- Makes a shaker's tray removable: it belongs to the tray and slips over a bearing cup on a crank.
- Heights in mm below the tray's underside; the cup's axis is the centre.
- Tray: flat aluminium sheet, 2.28 thick. Spilt water must not run through it.
- Cup: 19.95 across, with its top against the tray. It has a groove 19 across and 4.15 wide, centred at 3.5, by which the tray can be locked against lifting.
- The lock must release from the side with a hand tool, without disturbing the cup.
- Below, a fixed collar, 44 inside and 49 outside, has its top at 13.5. The cup circles its centre at 10 mm radius.
- Allow 1.6 N m of bending between tray and cup, turning at up to 300 rpm.
- Soap, 70% ethanol, -10 to 40 °C.
- Three per machine, 9,000 a year.

A plain ring does this job: the tray rests on the cup, and the ring locates and locks it. I turn it from 6061 bar at the bar's own 31.75 mm diameter, so the outside needs no cut.

The 20 mm bore slips over the cup with 0.05 mm of play, and a 1 mm chamfer at its mouth helps the tray find three cups at once. The ring is 11 mm high. As it circles it passes over the fixed collar, 2.5 mm above it.

Three M3 threads on a 13 mm radius hold it to the tray. If the tray tips over the ring's far edge, the 1.6 N m loads one screw with about 1.6 / 0.029 = 55 N. The holes are blind, so water that gets past a screw can't drip through.

One radial M4 hole, 3.5 mm below the tray, takes a set screw that enters the cup's groove. It lies midway between two M3 holes. The 5.9 mm wall gives it enough thread and hides a 6 mm screw.

The model, in build123d:

```python
"""Mount. A socket for a bearing cup, below z = 0."""

import math
from build123d import *

MOUNT_D, MOUNT_H, MOUNT_BORE, MOUNT_CHAMFER, MOUNT_SCREW_R, MOUNT_TAP = 31.75, 11, 20, 1, 13, 7
MOUNT_SCREW_ANGLES = (90, 210, 330)
SET_DROP = 3.5


def polar(r, angle):
    return r * math.cos(math.radians(angle)), r * math.sin(math.radians(angle))


MOUNT_SCREWS = [polar(MOUNT_SCREW_R, a) for a in MOUNT_SCREW_ANGLES]
UP = (Align.CENTER, Align.CENTER, Align.MIN)


def turned(*points):
    """A solid of revolution about z, from (radius, z) corners."""
    with BuildPart() as body:
        with BuildSketch(Plane.XZ):
            Polygon(*points, align=None)
        revolve(axis=Axis.Z)
    return body.part


def blind_tap(d, pitch, depth):
    """A tapped hole below z = 0, with its tap drill three pitches deeper."""
    core, floor = (d - pitch) / 2, -depth - 3 * pitch
    return turned((0, 0), (0, floor - 0.6 * core), (core, floor), (core, -depth), (d / 2, -depth), (d / 2, 0))


r, bore = MOUNT_D / 2, MOUNT_BORE / 2
with BuildPart() as mount:
    add(turned((bore, 0), (bore, MOUNT_CHAMFER - MOUNT_H), (bore + MOUNT_CHAMFER, -MOUNT_H), (r, -MOUNT_H), (r, 0)))
    with Locations(*MOUNT_SCREWS):
        add(blind_tap(3, 0.5, MOUNT_TAP), mode=Mode.SUBTRACT)
    with Locations(Location((0, 0, -SET_DROP), (90, 0, 0))):
        Cylinder(2, MOUNT_D, align=UP, mode=Mode.SUBTRACT)

result = mount.part
```
